This is the backbone of a 132 g folding toy quadcopter. Datum: centreline, y toward the tail, floor z = 0; mm.

- Arms: turn about vertical axes at (±20, -30.5) and (±20, 41.5). Bores 4.8, barrels 7 high, undersides at z = 38 and 16.3. Open, 28.5° forward and 22° back of square; they fold 109.5° and 103° inward.
- Canopy: closes the top, held by 1.7 x 10 screws driven up through the pivots.
- Battery: 27 wide, slides in at the tail, y = 53, underside z = 25.3. Its catch, 10 wide, underside z = 21.3, hooks behind the tail wall.
- Camera bracket: screws at (±13.4, -21.2) and (±13.4, -2.8), top z = 20.5.
- Battery frame: screws at (±9, -18.5), underside z = 23.5.
- Arm detent springs: screws at (0, -44.3), z = 41.5, and (0, 27.7), z = 19.8.
- Light board: 23 x 7 x 1, upright at y = -50, behind a nose lens.
- WiFi aerial: 1.2 thick, lies at x = -3.9, z = 15.6, from y = 12 to 43.

The front arms have legs; the tail stands on this part. Each rotor lifts 0.5 N, up to 70 out. Hard landings. 200,000 a year.

So many seats at fixed heights call for one moulding, and the volume pays for the tool. I use ABS with 1.2 mm walls, open at the top.

Each pivot is a 7 mm pad with a hollow stub pin 5.1 mm high. The pin tapers to 4.56 mm at its tip and leaves 0.14 mm of play at its foot. It is tall enough to hold an arm upright before the canopy goes on. The screw heads sink into counterbores from below.

A solid block beside each pivot stops the open arm. It is tied to the pad by a rib and ends in a 2.7 mm peg, so that the canopy can steady its top. Bumpers on the flanks meet the folded arms.

Two rails, about 1.2 mm thick at the top and 15 mm apart, carry the battery. Two tapered feet at y = 36 reach the floor. Slotted posts hold the light board, and a groove holds the lens. Ribs brace the detent springs' screw bosses against the push along the springs' legs.

CAD program (build123d, mm):

```python
"""Lower shell."""

import functools
import math
from build123d import *

WALL = 1.2
THIN = 1.05
DRAFT, RIB_DRAFT = 1.0, 0.6
SEAM = 0.1  # between shells that only meet for the eye
LEAD = 0.3  # lead-in chamfers
SMALL = dict(d=1.4, length=4, pilot=1.1, clear=1.7, sink=3.1, boss=3.2)
LARGE = dict(d=1.7, length=6, pilot=1.35, clear=2.0, sink=3.7, boss=3.8)
PIVOT_X = 20
FRONT = dict(y=-30.5, z=41, length=70, open=-28.5, folded=81, stop=7.4, core=2)
REAR = dict(y=41.5, z=19.3, length=65, open=22, folded=-81, stop=6.3, core=1.3)
ARM_RIM = -5.2
ARM_HALF = 5.5
NECK_HALF = 4.7
ROOT_BOTTOM = -3
PIVOT_D, PIVOT_PLAY = 4.8, 0.14
END_PLAY = 0.1
BODY_HALF, TAIL_Y, TUB_FRONT = 17, 53, -34.5
WAIST_Z, FLOOR_Z, BELLY_Z, CHIN_Z = 24.9, 12.4, 20.5, 25.8
LIP_Z = 35.5
LENS_BOTTOM = 37.4
LENS_END = -43.5
NOSE = (24.6, -59.7, 25)
TRAY_PLAN = [NOSE, (25.85, -24.5, 4), (15, -20.5, 0)]
TUB_PLAN = [(BODY_HALF, TUB_FRONT, 2.5), (BODY_HALF, TAIL_Y, 4)]
HINGE_PLAN = [(13, 30, 0), (26.2, 36.5, 3), (26.2, 45.5, 3), (23, 51.2, 3), (13, 52.4, 0)]  # under the rear arm
CHIN_Y, BELLY_REAR = -29.5, 1
TUB_SIDE = [(-45, 60), (-45, CHIN_Z), (CHIN_Y - 0.3, CHIN_Z), (CHIN_Y, BELLY_Z), (BELLY_REAR, BELLY_Z), (BELLY_REAR + 0.5, FLOOR_Z), (65, FLOOR_Z), (65, 60)]
SIDE_SEAM = ((0.6, WAIST_Z), (-1, 46.35))  # where the canopy's skirt begins
POCKET_HIGH = 46.35
POCKET_REAR = -18.5
REAR_POCKET = (30, 48.6)
LIP_BEVEL = (0.6, 0.9)  # under the nose: wide and high
STUB_H, PAD_D = 5.1, 7  # pivot pins; each holds its arm upright until the canopy is on
STOP_PEGS, STOP_POST_D, STOP_PEG_D, STOP_PEG_H = ((18.2, -38.5, 42.3), (20.2, 49, WAIST_Z - SEAM)), 3.4, 2.7, 2  # the canopy steadies the front and rear open stops by these
BUMPER = (21, 23.5)  # from the pivot: where a folded arm meets the body
FOOT_AT, FOOT_TOP, FOOT_TIP = (14, 36), (3, 7), (2.2, 3.4)
RAIL_X, RAIL_T = 7.5, 1.5
FLOOR_VENT_W, FLOOR_VENT_PITCH, FLOOR_VENT_SPANS = 1.3, 2.6, ((6, 24), (32, 49))
WIRE_PORT, WIFI_PORT = (0, -26, 7, 3), (-3.9, -5.3, 4.4, 9.4)  # x, y, width, length
WIFI_AT = (-3.9, 12, 15.6)
WIFI_D = 1.2
WIFI_CLIPS = (24.9, 31)
DETENT_L = 11
DETENT_Z = 0.5
DETENT_SCREW, DETENT_PEG, DETENT_TAB, PEG_D = (0, -2.8), (4, -2.8), -5, 1.3
DETENT_RIB = 7  # long; braces the screw's boss against the push along the legs
PACK_HALF = 13.5
PACK_NOSE = -12.8
PACK_BOTTOM = 25.3
PACK_PLAY = 0.3
CATCH_HALF = 5
CATCH_SILL = 21.1
FRAME_Z = 23.5
FRAME_END = 50
SHELF_SCREWS = [(-9, -18.5), (9, -18.5)]
FRAME_REST, FRAME_NIP = 2, 0.04  # its tail lies this far on two ribs, which stand proud, so that the canopy clamps it there by its ears
LIGHT_BOARD, LIGHT_AT, LIGHT_T = (23, 7), (0, -49.5, 40.2), 1
BRACKET_BOSSES = [(x, y) for y in (-21.2, -2.8) for x in (-13.4, 13.4)]


def tan(degrees):
    return math.tan(math.radians(degrees))


def polar(r, degrees):
    return r * math.cos(math.radians(degrees)), r * math.sin(math.radians(degrees))


def whole(half):
    """The closed outline of which half is the +x side."""
    return [*half, *((-p[0], *p[1:]) for p in reversed(half))]


def sided(points, side):
    return [(side * p[0], *p[1:]) for p in points]


def rect(x0, x1, y0, y1, r=0):
    return [(x0, y0, r), (x1, y0, r), (x1, y1, r), (x0, y1, r)]


def around(x, y, w, h, r=0):
    return rect(x - w / 2, x + w / 2, y - h / 2, y + h / 2, r)


def outline(points, inset=0.0):
    """A sketch through corners (u, v) or (u, v, radius), moved in by inset."""
    spots = [Vector(p[0], p[1]) for p in points]
    turn = math.copysign(1, sum(a.cross(b).Z for a, b in zip(spots, spots[1:] + spots[:1])))
    corners = []
    for k, (spot, given) in enumerate(zip(spots, points)):
        a, b = (spot - spots[k - 1]).normalized(), (spots[(k + 1) % len(spots)] - spot).normalized()
        spot += Vector(-a.Y - b.Y, a.X + b.X) * (turn * inset / (1 + a.dot(b)))
        if len(given) < 3 or not given[2]:
            corners.append([spot])
            continue
        r, half = max(given[2] - inset * math.copysign(1, turn * a.cross(b).Z), 0.15), math.acos(a.dot(b)) / 2
        corners.append([spot - a * r * math.tan(half), spot + (b - a).normalized() * r * (1 / math.cos(half) - 1), spot + b * r * math.tan(half)])
    edges = []
    for corner, following in zip(corners, corners[1:] + corners[:1]):
        if len(corner) == 3:
            edges.append(Edge.make_three_point_arc(*corner))
        if (following[0] - corner[-1]).length > 1e-6:
            edges.append(Edge.make_line(corner[-1], following[0]))
    return Face(Wire(edges))


def pad(points, z0, z1, inset=0.0, draft=DRAFT, on=Plane.XY, mode=Mode.ADD):
    """An outline drawn out from z0 to z1, narrowing by its draft on the way."""
    first = on.offset(z0) * outline(points, inset)
    if not draft:
        return extrude(first, z1 - z0, dir=on.z_dir, mode=mode)
    return loft([first, on.offset(z1) * outline(points, inset + abs(z1 - z0) * tan(draft))], ruled=True, mode=mode)


def across(points, half=40, inset=0.0, mode=Mode.ADD):
    """A side outline (y, z) drawn straight through along x."""
    return pad(points, -half, half, inset, 0, Plane.YZ, mode)


def turned(profile, spots=((0, 0),), on=Plane.XY, mode=Mode.ADD):
    """A profile (r, z) turned about the plane's normal at each spot."""
    with BuildPart(mode=Mode.PRIVATE) as one:
        revolve(Plane.XZ * outline(profile), Axis.Z)
    add([on.location * Pos(*spot) * one.part.solid() for spot in spots], mode=mode)


def boss(spots, d, z0, z1, draft=RIB_DRAFT, lead=0.0, on=Plane.XY, mode=Mode.ADD):
    """Round bosses that are d across at their free end z1 and thicken toward z0."""
    way, r = math.copysign(1, z1 - z0), d / 2
    tip = [(r, z1 - way * lead), (r - lead, z1)] if lead else [(r, z1)]
    turned([(0, z0), (r + (abs(z1 - z0) - lead) * tan(draft), z0), *tip, (0, z1)], spots, on, mode)


def bore(spots, d, z0, z1, lead=0.0, draft=0.0, on=Plane.XY, mode=Mode.SUBTRACT):
    """Holes from the mouth z0, where they are d across, to z1."""
    way, r = math.copysign(1, z1 - z0), d / 2
    mouth = [(r + lead, z0), (r, z0 + way * lead)] if lead else [(r, z0)]
    turned([(0, z0), *mouth, (r - (abs(z1 - z0) - lead) * tan(draft), z1), (0, z1)], spots, on, mode)


def sunk(spots, screw, z0, seat, z1):
    """Counterbores from z0 to the head's seat, and clearance holes on to z1."""
    turned([(0, z0), (screw["sink"] / 2, z0), (screw["sink"] / 2, seat), (screw["clear"] / 2, seat), (screw["clear"] / 2, z1), (0, z1)], spots, mode=Mode.SUBTRACT)


def slots(spots, w, h, z0, z1, on=Plane.XY, mode=Mode.SUBTRACT):
    """Round-ended slots, w by h."""
    extrude([on.offset(z0) * outline(around(x, y, w, h, min(w, h) / 2)) for x, y in spots], z1 - z0, dir=on.z_dir, mode=mode)


def pivots(arm):
    return [(side * PIVOT_X, arm["y"]) for side in (1, -1)]


def detent_place(arm):
    return 0, arm["y"] - DETENT_L, arm["z"] + DETENT_Z


def stop_side(arm, end):
    """The side of the left arm, 1 or -1 along its own y, that meets a stop at that end of its travel."""
    return math.copysign(1, arm[end] - arm["folded" if end == "open" else "open"])


def beside(arm, end, points):
    """Spots in plan, each given along the left arm and out toward its stop at that end of its travel."""
    (c, s), way = polar(1, arm[end]), stop_side(arm, end)
    return [(PIVOT_X + along * c - way * out * s, arm["y"] + along * s + way * out * c) for along, out in points]


def shifted(spots, at):
    return [(at[0] + x, at[1] + y) for x, y in spots]


LENS_FOOT = (WALL + 0.1, WALL + 1.2)  # from the nose's edge: the flange that stands in the lower shell's groove
LENS_GATE = (0, NOSE[1] + sum(LENS_FOOT) / 2)
TRAY_FLOOR = LIP_Z + WALL


@functools.cache
def tub_body(depth):
    """The lower shell as a solid, depth below its skin: the tub, the nose tray and the brackets under the rear arms."""
    rise = bool(depth) * 3
    with BuildPart() as body:
        pad(whole(TUB_PLAN), LIP_Z + 3, FLOOR_Z - 1, depth - (LIP_Z + 3 - WAIST_Z) * tan(DRAFT))
        across(TUB_SIDE, inset=depth, mode=Mode.INTERSECT)
        across(rect(-45, 65, LENS_BOTTOM + rise, 60), mode=Mode.SUBTRACT)
        pad(whole(TRAY_PLAN), LIP_Z + (depth or LIP_BEVEL[1]), LENS_BOTTOM + rise, depth, 0)
        if not depth:
            pad(whole(TRAY_PLAN), LIP_Z + LIP_BEVEL[1], LIP_Z, draft=math.degrees(math.atan2(*LIP_BEVEL)))
        pad(whole(HINGE_PLAN), WAIST_Z + 1, FLOOR_Z + depth, depth - tan(DRAFT))
    return body.part


SHELL_EDGE = [(POCKET_REAR - 1.5, 50), (POCKET_REAR - 1.5, LIP_Z), (SIDE_SEAM[0][0] - 0.9, LIP_Z), (SIDE_SEAM[0][0] - SEAM, WAIST_Z - SEAM), (REAR_POCKET[0] - 0.5, WAIST_Z - SEAM),
              (REAR_POCKET[0], REAR["z"] + ROOT_BOTTOM - 0.3), (REAR_POCKET[1], REAR["z"] + ROOT_BOTTOM - 0.3), (REAR_POCKET[1] + 0.5, WAIST_Z - SEAM), (70, WAIST_Z - SEAM), (70, 50)]
CATCH_NOTCH = whole([(CATCH_HALF + 0.6, CATCH_SILL), (CATCH_HALF + 1, 30)])
LIGHT_SLOT_X = LIGHT_BOARD[0] / 2 + 0.15
STOP_BACKS = ([(6.9, 6.1), (6.8, 9.6), (5.2, 9.6), (4.6, 8.2), (2.6, 8.8), (2.6, 6.4)], [(5.5, 7.4), (3.6, 8.6), (3, 6.2)])
STOP_TIE = [(1, 2.6), (2.8, 0.6), (5, 5.2), (2.4, 6.8)]
TRAY_DOUBLER = [(16.3, -42.8), (23.3, -42.8), (24.6, -38), (25.1, -27), (16.3, -27)]  # thickens the floor round a front pivot
FRAME_IN = PACK_HALF + PACK_PLAY + 0.15

belly_floor, rear_floor = BELLY_Z + WALL, FLOOR_Z + WALL
with BuildPart() as rails:  # the battery slides on them
    for side in (1, -1):
        pad(around(side * RAIL_X, (PACK_NOSE + 2 + TAIL_Y - 0.6) / 2, RAIL_T, TAIL_Y - 2.6 - PACK_NOSE), FLOOR_Z, PACK_BOTTOM, draft=RIB_DRAFT)
    across(TUB_SIDE, inset=WALL / 2, mode=Mode.INTERSECT)
    _, y, z = detent_place(REAR)
    across([(y + DETENT_TAB - 0.4, z - 0.3), (y + 1.6, z - 0.3), (y + 2, 30), (y + DETENT_TAB - 0.8, 30)], mode=Mode.SUBTRACT)
    across([(TAIL_Y - 1.6, WAIST_Z - SEAM), (TAIL_Y + 1, WAIST_Z - SEAM), (TAIL_Y + 1, 30), (TAIL_Y - 6, 30), (TAIL_Y - 6, PACK_BOTTOM + 0.2)], mode=Mode.SUBTRACT)
with BuildPart() as groove:  # the rib behind the lens
    pad(whole(TRAY_PLAN), TRAY_FLOOR, LENS_BOTTOM + 0.3, LENS_FOOT[1] + 0.1, 0)
    pad(whole(TRAY_PLAN), TRAY_FLOOR, LENS_BOTTOM + 0.3, LENS_FOOT[1] + 1.1, 0, mode=Mode.SUBTRACT)
    across(rect(LENS_END - 1, 0, 30, 45), mode=Mode.SUBTRACT)
with BuildPart() as shell:
    add(tub_body(0))
    add(tub_body(WALL), mode=Mode.SUBTRACT)
    across(SHELL_EDGE, mode=Mode.SUBTRACT)
    pad(CATCH_NOTCH, -60, -48, draft=0, on=Plane.XZ, mode=Mode.SUBTRACT)
    add(rails.part)
    add(groove.part)
    for side in (1, -1):
        # the back wall of the front arm's pocket
        pad(sided(rect(BODY_HALF - 1, BODY_HALF + 0.15, POCKET_REAR, SIDE_SEAM[1][0] - 0.1), side), LIP_Z, POCKET_HIGH - SEAM, draft=RIB_DRAFT)
        pad(sided(rect(BODY_HALF - 1.5, BODY_HALF - 0.2, POCKET_REAR, SIDE_SEAM[1][0] - 0.1), side), belly_floor, POCKET_HIGH - SEAM, draft=RIB_DRAFT)
        foot = [Plane.XY.offset(z) * outline(around(side * FOOT_AT[0], FOOT_AT[1], *size, 1)) for z, size in ((FLOOR_Z, FOOT_TOP), (0, FOOT_TIP))]
        loft(foot, ruled=True)
        pad(sided(TRAY_DOUBLER, side), TRAY_FLOOR, LENS_BOTTOM, draft=0)
        # slotted posts for the light board
        pad(sided(rect(LIGHT_SLOT_X - 1.8, LIGHT_SLOT_X + 1, LIGHT_AT[1] - LIGHT_T - 1.1, LIGHT_AT[1] + 1.1), side), TRAY_FLOOR, TRAY_FLOOR + 3, draft=0)
    pad(rect(-LIGHT_SLOT_X, LIGHT_SLOT_X, LIGHT_AT[1] - LIGHT_T - 0.08, LIGHT_AT[1] + 0.08), TRAY_FLOOR, TRAY_FLOOR + 4, draft=0, mode=Mode.SUBTRACT)
    # pivots: a pad and a stub pin for each arm, and its open stop, which is tied to the pad and pegged into the canopy
    for arm, floor, skin, back, (x, y, z) in zip((FRONT, REAR), (TRAY_FLOOR, rear_floor), (LIP_Z, FLOOR_Z), STOP_BACKS, STOP_PEGS):
        seat = arm["z"] + ROOT_BOTTOM - END_PLAY
        face = [(3.6, NECK_HALF - 0.02), (arm["stop"], NECK_HALF - 0.02), (arm["stop"], 5.5)]
        for side in (1, -1):
            pad(sided(beside(arm, "open", face + back), side), floor, z - 0.4, -(seat - floor) * tan(RIB_DRAFT), RIB_DRAFT)
            pad(sided(beside(arm, "open", STOP_TIE), side), floor, seat - 0.2, draft=0)
        boss(whole([(x, y)]), STOP_POST_D, floor, z)
        boss(whole([(x, y)]), STOP_PEG_D, z, z + STOP_PEG_H, draft=0, lead=LEAD)
        boss(pivots(arm), PAD_D, floor - 0.3, seat)
        boss(pivots(arm), PIVOT_D - PIVOT_PLAY - 0.1, seat, seat + STUB_H, lead=LEAD)
        sunk(pivots(arm), LARGE, skin - 1, seat - 0.7, seat)
        bore(pivots(arm), LARGE["clear"] + 0.1, seat + STUB_H, seat - 0.7, draft=RIB_DRAFT)
        x, y, z = detent_place(arm)
        boss(shifted([DETENT_SCREW], (x, y)), SMALL["boss"], floor, z)
        pad(around(*shifted([DETENT_SCREW], (x, y))[0], THIN, DETENT_RIB), floor, z, draft=RIB_DRAFT)
        if arm is REAR:  # the floor is slotted here, so a web ties the boss to the rail that lies clear of the aerial
            pad(around(RAIL_X / 2, y + DETENT_SCREW[1], RAIL_X, WALL), floor, z - 0.5, draft=RIB_DRAFT)
        boss(shifted([DETENT_PEG], (x, y)), PEG_D + 1, floor, z)
        boss(shifted([DETENT_PEG], (x, y)), PEG_D, z, z + WALL, draft=0, lead=0.2)
        bore(shifted([DETENT_SCREW], (x, y)), SMALL["pilot"], z, z - SMALL["length"], lead=0.2)
    bumper = rect(*BUMPER, ARM_HALF + 0.02, ARM_HALF + 1.6)
    for side in (1, -1):  # the folded arms lie against these
        front, rear = (sided(beside(arm, "folded", [p[:2] for p in bumper]), side) for arm in (FRONT, REAR))
        pad(front, LIP_Z - 0.5, LIP_Z + 3.5, draft=RIB_DRAFT)
        pad(rear, WAIST_Z - SEAM, FLOOR_Z, -(WAIST_Z - SEAM - REAR["z"] - ARM_RIM) * tan(DRAFT))
    # seats for the battery frame, holes for the camera bracket and the video lead, vents
    boss(SHELF_SCREWS, SMALL["boss"], belly_floor, FRAME_Z, draft=0)
    bore(SHELF_SCREWS, SMALL["pilot"], FRAME_Z, BELLY_Z - 1, lead=0.2)
    for side in (1, -1):
        pad(sided(rect(FRAME_IN, FRAME_IN + THIN, FRAME_END - FRAME_REST, TAIL_Y - WALL), side), FRAME_Z + FRAME_NIP, rear_floor, draft=-RIB_DRAFT)
    bore(BRACKET_BOSSES, LARGE["clear"], belly_floor, BELLY_Z - 1)
    bore([LENS_GATE], 1.9, LIP_Z - 1, LENS_BOTTOM + 1)  # drains the groove and clears the lens's gate mark
    for port in (WIRE_PORT, WIFI_PORT):
        slots([port[:2]], *port[2:], BELLY_Z - 1, belly_floor + 0.5)
    x, _, z = WIFI_AT
    for y in WIFI_CLIPS:  # forks for the WiFi aerial
        pad(around(x, y, WIFI_D + 2.1, WALL), rear_floor, z + WIFI_D, draft=RIB_DRAFT)
        pad(rect(x - WIFI_D / 2 - 0.02, x + WIFI_D / 2 + 0.02, y - 1, y + 1), z - WIFI_D / 2, z + 2, draft=-3, mode=Mode.SUBTRACT)
    for y0, y1 in FLOOR_VENT_SPANS:
        slots([(k * FLOOR_VENT_PITCH, (y0 + y1) / 2) for k in range(-2, 3)], FLOOR_VENT_W, y1 - y0, FLOOR_Z - 1, rear_floor + 0.5)

result = shell.part
```
